Wanted: the inner half of a toy robot's right thigh, 60,000 a year. It also has to end the leg's swing at ±10°, against up to 20 N.

x counts outward from the robot's middle, y rearward, z from the floor. The outer half meets it at x = 45.8 − 0.042 z, with 5.5 mm screw bosses that end 9 mm beyond that plane at (y, z) (−21.5, 142), (8, 163), (−16, 191).

- Pelvis: flat side at x 20. A 12 mm sleeve comes out of it at y 0, z 188, the axis of swing. The sleeve is screwed to the thigh's outer half and turns with it.
- Link: its round eye, 7.4 mm across, stays put at y −15, z 177 and reaches in to x 20.5.
- Knee: 8.6 mm pin at y 0, z 132; the shin's cheek, 29 mm across, begins 18 mm inside the joint plane. A 3 mm pin at y −15, z 121 swings ±10° about the knee.
- Two 1.1 mm wires enter from above near x 25, y −9.
- Knee guard: a 2 mm forked tongue enters from the front on the joint plane at z 142.

The link's eye is fixed to the body while the thigh swings round it, so the eye itself can be the stop. I cut a curved slot about the hip, 7.7 mm wide; its ends meet the eye at 10° each way, 18.6 mm from the axis. No extra piece is needed, and 20 N is light for a 1.8 mm ABS wall.

The half is injection moulded and drawn inward. Its flat side stands at x 21.3. Only a ring round the hip, 16 mm across, comes closer to the pelvis, to 0.3 mm, so the leg rubs there and nowhere else. The ring's bore is 12.15 mm.

At the knee the hub's bore is 8.8 mm, for 0.2 mm of play, and a 4 mm slot clears the small pin. The top has an opening 8.4 mm long, open to the joint, so the wires are laid in with their plug already on. Screws enter from this hidden side, through tubes that socket over the outer half's bosses. The tube at z 142 also has square shoulders for the guard's barbs.

The part in build123d (millimetres):

```python
"""Right thigh inner. Drawn as a left one, with x outward, and mirrored at the end: in the result, outward is -x."""

import math
from functools import cache
from build123d import *

WALL, RIB = 1.8, 1.3
DRAFT = 1.0
RIB_DRAFT = 0.6
SHUT_DRAFT = 3
FAR = 450
WELL_D, TUBE_D, BOSS_D, PILOT_D, CLEAR_D, FLOOR, SPIGOT = 5.6, 8, 5.5, 2.05, 3, 1.8, 1.2
SMALL_BOSS_D = 4.6
SMALL_PILOT_D = 1.75
TONGUE_T = 2
TONGUE_RIM = 1.5
EYE_D = 8.5
LEDGE = 0.3
HIP_Z = 188
KNEE_Z = 132
STRIDE = 10
PELVIS_X = 20
LINK_Y = -15
LINK_DROP = 11
LINK_PIN_D = 3
LINK_EYE_D = 7.4
WIRE_Y = -8.6
WIRE_SWING = 4.2
SLEEVE_D = 12
CRANK_END = 48.5
HEX = 9
CLOSE = 0.15  # across the pivots that hold the body upright
SEAM_X, SPLAY = 45.8, 2.4
THIGH = [(-30.3, 110), (-30.3, 160, 150), (-25, 204, 22), (17, 204, 15), (17, 172, 40), (8, 110)]  # y, z
THIGH_X, THIGH_HEM = 21.3, [(-40, 123.5), (-14, 131.7), (25, 149), (25, 215), (-40, 215)]
THIGH_FRONT = [(THIGH_X, 100), (62, 100), (59.5, 172, 150), (55.5, 194, 15), (41, 206), (26, 206), (THIGH_X, 199)]
HOOK_Y, HOOK_Z, HOOK_GAP, HOOK_T, HOOK_X, BARB = (-11, -6), 166, 10, 1.1, 53.5, 0.6  # outer half only: two hooks of a snap-on cover pad catch behind its ribs
THIGH_PILLARS = [(-21.5, 142, 9), (8, 163, 9), (-16, 191, 9)]
TONGUE_W = 10
TONGUE_R = 31
HUB_W = 17.6
HUB_D = 25
CHEEK_D = 29


def spot(axis, u, v, w):
    """The point at w along an axis; u and v are the two other coordinates, in the order x, y, z."""
    return Vector({"X": (w, u, v), "Y": (u, w, v), "Z": (u, v, w)}[axis])


def lean(length, degrees=DRAFT):
    return abs(length) * math.tan(math.radians(degrees))


def polar(radius, degrees, centre=(0, 0)):
    return centre[0] + radius * math.cos(math.radians(degrees)), centre[1] + radius * math.sin(math.radians(degrees))


def rect(u0, u1, v0, v1, r=0):
    return [(u0, v0, r), (u1, v0, r), (u1, v1, r), (u0, v1, r)]


def grown(outline, by):
    """An outline of corners (u, v) or (u, v, radius), moved outward."""
    points = [Vector(*p[:2]) for p in outline]
    hand = math.copysign(1, sum(a.cross(b).Z for a, b in zip(points, points[1:] + points[:1])))
    moved = []
    for k, p in enumerate(points):
        a, b = (p - points[k - 1]).normalized(), (points[(k + 1) % len(points)] - p).normalized()
        corner = p + (a + b).cross(Vector(0, 0, hand)) * (by / (1 + a.dot(b)))
        radius = outline[k][2] if len(outline[k]) > 2 else 0
        moved.append((corner.X, corner.Y, radius and max(radius + by * math.copysign(1, a.cross(b).Z * hand), 0.2)))
    return moved


def contour(points, radii):
    """A closed wire through points, its corners rounded."""
    edges, ends = [], []
    for k, (p, r) in enumerate(zip(points, radii)):
        a, b = (points[k - 1] - p).normalized(), (points[(k + 1) % len(points)] - p).normalized()
        half = math.radians(a.get_angle(b)) / 2
        ends.append((p + a * (r / math.tan(half)), p + b * (r / math.tan(half))))
        edges.append([Edge.make_three_point_arc(ends[k][0], p + (a + b).normalized() * (r / math.sin(half) - r), ends[k][1])] if r else [])
    return Wire([e for k in range(len(points)) for e in (*edges[k], Edge.make_line(ends[k][1], ends[(k + 1) % len(points)][0]))])


def tiers(axis, outline, levels):
    """An outline carried along an axis through levels (place, growth)."""
    rings = [(w, grown(outline, by)) for w, by in levels]
    return Solid.make_loft([contour([spot(axis, u, v, w) for u, v, _ in ring], [p[2] for p in ring]) for w, ring in rings], ruled=True)


def prism(axis, outline, start, end, draft=DRAFT):
    """A drafted extrusion: true to the outline at start, narrower at end."""
    return tiers(axis, outline, [(start, 0), (end, -math.copysign(lean(end - start, abs(draft)), draft))])


def turned(axis, at, profile):
    """A revolved profile of (diameter, place) or (diameter, place, corner radius), closed along the axis unless it closes itself."""
    closed = profile[:-1] if profile[0] == profile[-1] else [(0, profile[0][1]), *profile, (0, profile[-1][1])]
    section = Face(contour([spot(axis, at[0] + p[0] / 2, at[1], p[1]) for p in closed], [p[2] if len(p) > 2 else 0 for p in closed]))
    return Solid.revolve(section, 360, Axis(spot(axis, *at, 0), spot(axis, 0, 0, 1)))


def post(axis, at, d, start, end, draft=DRAFT):
    """A drafted pin or hole: d across at start, narrower at end."""
    return turned(axis, at, [(d, start), (d - 2 * math.copysign(lean(end - start, abs(draft)), draft), end)])


def block(x0, x1, y0, y1, z0, z1):
    return Solid.make_box(abs(x1 - x0), abs(y1 - y0), abs(z1 - z0), Plane((min(x0, x1), min(y0, y1), min(z0, z1))))


def beyond(axis, place, way, far=FAR):
    """All that lies on one side of a flat parting."""
    a, b = spot(axis, -far, -far, place), spot(axis, far, far, way * far)
    return block(a.X, b.X, a.Y, b.Y, a.Z, b.Z)


def overrun(axis, place, way):
    """Stock past the parting, for pillars that reach into the other shell."""
    return beyond(axis, place, way, FAR - 30)


def bar(a, b, width):
    """The outline of a straight bar from a to b."""
    across = math.degrees(math.atan2(b[1] - a[1], b[0] - a[0])) + 90
    return [polar(width / 2, across, a), polar(-width / 2, across, a), polar(-width / 2, across, b), polar(width / 2, across, b)]


def arc_slot(axis, centre, at, swing, width, start, end):
    """The slot that a pin at `at` needs to swing both ways about centre."""
    radius, middle = math.dist(at, centre), math.degrees(math.atan2(at[1] - centre[1], at[0] - centre[0]))
    with BuildSketch(mode=Mode.PRIVATE) as slot:
        SlotArc(Edge.make_three_point_arc(*(polar(radius, middle + k * swing, centre) for k in (-1, 0, 1))), width)
    return Solid.extrude(Plane.YZ.offset(start) * slot.face(), spot(axis, 0, 0, end - start))


def cut(*shapes):
    add(shapes, mode=Mode.SUBTRACT)


def keep(shape):
    add(shape, mode=Mode.INTERSECT)


def wells(axis, way, pillars, floor=FLOOR):
    """The counterbores of screws whose heads lie toward way."""
    return [post(axis, (u, v), WELL_D, seat + way * floor, seat + way * 70, -RIB_DRAFT) for u, v, seat in pillars]


def tubes(axis, way, pillars):
    """The tubes round those counterbores, each with a socket for the other shell's boss."""
    profile = [(CLEAR_D, FLOOR + 0.5), (CLEAR_D, 0), (BOSS_D + 0.15, 0), (BOSS_D + 0.25, -SPIGOT), (TUBE_D, -SPIGOT), (TUBE_D + 2 * lean(70, RIB_DRAFT), 70)]
    return [turned(axis, (u, v), [(d, seat + way * w) for d, w in profile]) for u, v, seat in pillars]


def bosses(axis, way, pillars, small=False, length=30):
    """Bosses for screws that come from way, cored down to the wall."""
    outer, pilot = (SMALL_BOSS_D, SMALL_PILOT_D) if small else (BOSS_D, PILOT_D)
    profile = [(pilot - 2 * lean(length - 1, RIB_DRAFT), length - 1), (pilot, 0), (outer, 0), (outer + 2 * lean(length, RIB_DRAFT), length)]
    return [turned(axis, (u, v), [(d, seat - way * w) for d, w in profile]) for u, v, seat in pillars]


def catch(pin, seam, side, eye, toward, d=EYE_D):
    """Two square shoulders on a pillar, for the barbs of a forked tongue like the knee guard's."""
    heel = polar(-LEDGE * d, toward, eye)
    outline = [polar(0.4 * d, toward + 90, eye), polar(d / 2 - 0.05, toward + 90, heel), polar(d / 2 - 0.05, toward - 90, heel), polar(0.4 * d, toward - 90, eye)]
    return prism(pin, outline, seam - side * 1.5, seam + side * 40, -RIB_DRAFT)


def tongue_slot(pin, seam, side, eye, toward, reach, d=EYE_D):
    """The notch in a shell's rim that such a tongue passes."""
    return prism(pin, bar(eye, polar(reach, toward, eye), d + 2 * TONGUE_RIM + 1.8), seam - side, seam + side * (TONGUE_T / 2 + 0.25), 3)


def moulding(outside, core, slide=None):
    """A moulded piece: its outside, less the steel of the mould's core and slide. These stay with it for the toolmaker."""
    outside, core = (getattr(shape, "part", shape) for shape in (outside, core))
    with BuildPart() as piece:
        add(outside)
        cut(core)
        if slide:
            cut(slide)
    piece.part.steel = outside, core, slide
    return piece.part


def hexagon(across, at=(0, 0)):
    return [polar(across / math.sqrt(3), 60 * k, at) for k in range(6)]


OUTER, INNER = 1, -1
KNEE_BORE = {OUTER: TUBE_D + 0.5, INNER: TUBE_D + 0.8}
SEAM = Pos(SEAM_X, 0, 0) * Rot(0, -SPLAY, 0)


def seam(z):
    return SEAM_X - z * math.tan(math.radians(SPLAY))


def leg_pillars(pillars):
    return [(y, z, seam(z) + w) for y, z, w in pillars]


def other_half(side):
    return beyond("X", 0, -side).moved(SEAM)


def thigh_body(side, out):
    """The thigh's half, with its ridge and bevels, before the hem is cut."""
    levels = [(-side * 2, 0.2 + out), (side * (12.5 + out / 2), -1 + out), (side * (26 + out / 2), -12.5 + out)]
    return tiers("X", THIGH, levels).moved(SEAM) & prism("Y", grown(THIGH_FRONT, out), -50, 50, 0)


def knee_tongue(side, out):
    """What reaches down into the shin: a hub, and a front that is round about the knee."""
    knee, x = (0, KNEE_Z), seam(KNEE_Z)
    radius = TONGUE_R + out
    with BuildPart() as tongue_block:
        add(post("X", knee, 2 * radius, x - side * 3, x + side * (TONGUE_W + out)))
        keep(prism("X", grown([(-28.5, 145), (-28.5, 130), (-32, 120), (-24, 109.5), (4, 120), (4, 145)], out), x - side * 3, x + side * 15))
        add(post("X", knee, HUB_D + 2 * out, x - side * 3, x + side * (HUB_W + out)))
        add(prism("X", grown(rect(-9, 7, KNEE_Z, 152), out), x - side * 3, x + side * (HUB_W + out - 0.3)))
    return tongue_block.part


def hook(way, inner, outer):
    """A section (y, z) of the pad's upper or lower hook, counted outward from the face that its barb stands on."""
    return rect(*HOOK_Y, *(HOOK_Z + way * (HOOK_GAP / 2 + w) for w in (inner, outer)))


@cache
def left_thigh(side):
    knee, hip, x, pillars = (0, KNEE_Z), (0, HIP_Z), seam(KNEE_Z), leg_pillars(THIGH_PILLARS)
    hem = lambda out: prism("X", grown(THIGH_HEM, out), x - side * 5, x + side * 30)
    cheek = lambda out: post("X", knee, CHEEK_D + 1 - 2 * out, x + side * (HUB_W + out - 0.1), x + side * 30, -DRAFT)
    with BuildPart() as outside:
        add(thigh_body(side, 0) & hem(0))
        add(knee_tongue(side, 0))
        cut(cheek(0))
        if side == INNER:
            add(overrun("X", 0.5, 1).moved(SEAM))
            add(post("X", hip, SLEEVE_D + 4, THIGH_X + 1, PELVIS_X + 0.3))
            cut(*wells("X", -1, pillars), post("X", hip, SLEEVE_D + CLOSE, 10, 30, 0))
            cut(arc_slot("X", hip, (LINK_Y, HIP_Z - LINK_DROP), STRIDE - 0.4, LINK_EYE_D + 0.3, 10, 26))
        else:
            cut(post("X", hip, TUBE_D, CRANK_END + FLOOR, 70, -RIB_DRAFT), *(prism("X", grown(hook(s, 0.08, HOOK_T + BARB + 0.1), 0.08), 50, 70, -RIB_DRAFT) for s in (-1, 1)))
        cut(post("X", knee, KNEE_BORE[side], 10, 70, 0), arc_slot("X", knee, (LINK_Y, KNEE_Z - LINK_DROP), STRIDE + 2, LINK_PIN_D + 1, 25, 55))
    with BuildPart() as core:
        add(thigh_body(side, -WALL) & hem(-WALL))
        add(knee_tongue(side, -WALL))
        cut(cheek(-WALL))
        add(prism("X", [(-20, 116), (-17, 108), (0, 115), (-3, 124)], x - side, x + side * (TONGUE_W - WALL - 0.1), 3))  # open below, for link and leads
        add(other_half(side))
        add(tongue_slot("X", seam(THIGH_PILLARS[0][1]), side, THIGH_PILLARS[0][:2], 180, 13))
        cut(*(tubes if side == INNER else bosses)("X", -1, pillars))
        if side == OUTER:
            cut(post("X", hip, HEX + 4.8, CRANK_END - 6.5, 70, -RIB_DRAFT))
            add([tiers("X", hexagon(HEX + 0.15, hip), [(CRANK_END - 7, 0.9), (CRANK_END - 5.8, 0), (CRANK_END, -0.06)]), post("X", hip, CLEAR_D, CRANK_END - 1, CRANK_END + FLOOR + 0.5, 0)])
            cut(*(prism("X", grown(hook(s, -RIB - 0.2, 0.5), 0.05), HOOK_X, 70, -RIB_DRAFT) for s in (-1, 1)))
        else:
            cut(catch("X", seam(THIGH_PILLARS[0][1]), side, THIGH_PILLARS[0][:2], 180))
            add(prism("X", rect(WIRE_Y - WIRE_SWING, WIRE_Y + WIRE_SWING, 196, 210, 1), THIGH_X + WALL + 0.1, SEAM_X, -SHUT_DRAFT))  # for the motor's leads
    return moulding(outside, core)


piece = left_thigh(INNER)

other = mirror(piece, Plane.YZ)
other.steel = tuple(shape and mirror(shape, Plane.YZ) for shape in piece.steel)

result = other
```
